The door latch of a light aircraft turns on a stainless shaft 9.92 mm in diameter, and this piece is its bearing. It is carried by the flat inner face of a 3 mm aluminium door frame, with the shaft's axis parallel to that face and 10 mm from it. A hook on one end of the shaft and a shoulder on the other leave 32.2 mm between them. The shaft turns 50° by hand, a few times a day, in damp air. Pulling on the shut door loads the hook with perhaps 200 N. Five a year.

Slow turning by hand under 200 N asks little of a bearing: over a 10 × 32 mm bore the pressure averages 0.6 MPa, and reaches about 3 MPa at the hook's end. Plain aluminium on stainless steel is enough, with no bush, but not dry: in damp air the aluminium would corrode against the stainless steel, and the shaft could stick. The bore needs waterproof grease at assembly, and again whenever the latch turns stiffly.

Square 6061 bar, 20 mm across, puts the bore's centre exactly 10 mm from the frame and leaves 5 mm of wall all round. It welds to the aluminium frame along its flat side. Welding can pull the bore out of true, so the 10 mm hole is drilled and reamed afterwards. The shaft then has 0.08 mm of clearance.

The block is 32 mm long, which leaves 0.2 mm of end play. That is tighter than a saw holds reliably, so an occasional block must be filed to fit. At five a year I accept that.

CAD program (CadQuery, mm):

```python
"""Latch block."""

import cadquery as cq

LATCH_BAR = 20
LATCH_BLOCK = 32
LATCH_SHAFT = 10

result = (
    cq.Workplane("XY")
    .rect(LATCH_BAR, LATCH_BAR)
    .circle(LATCH_SHAFT / 2)
    .extrude(LATCH_BLOCK)
)
```
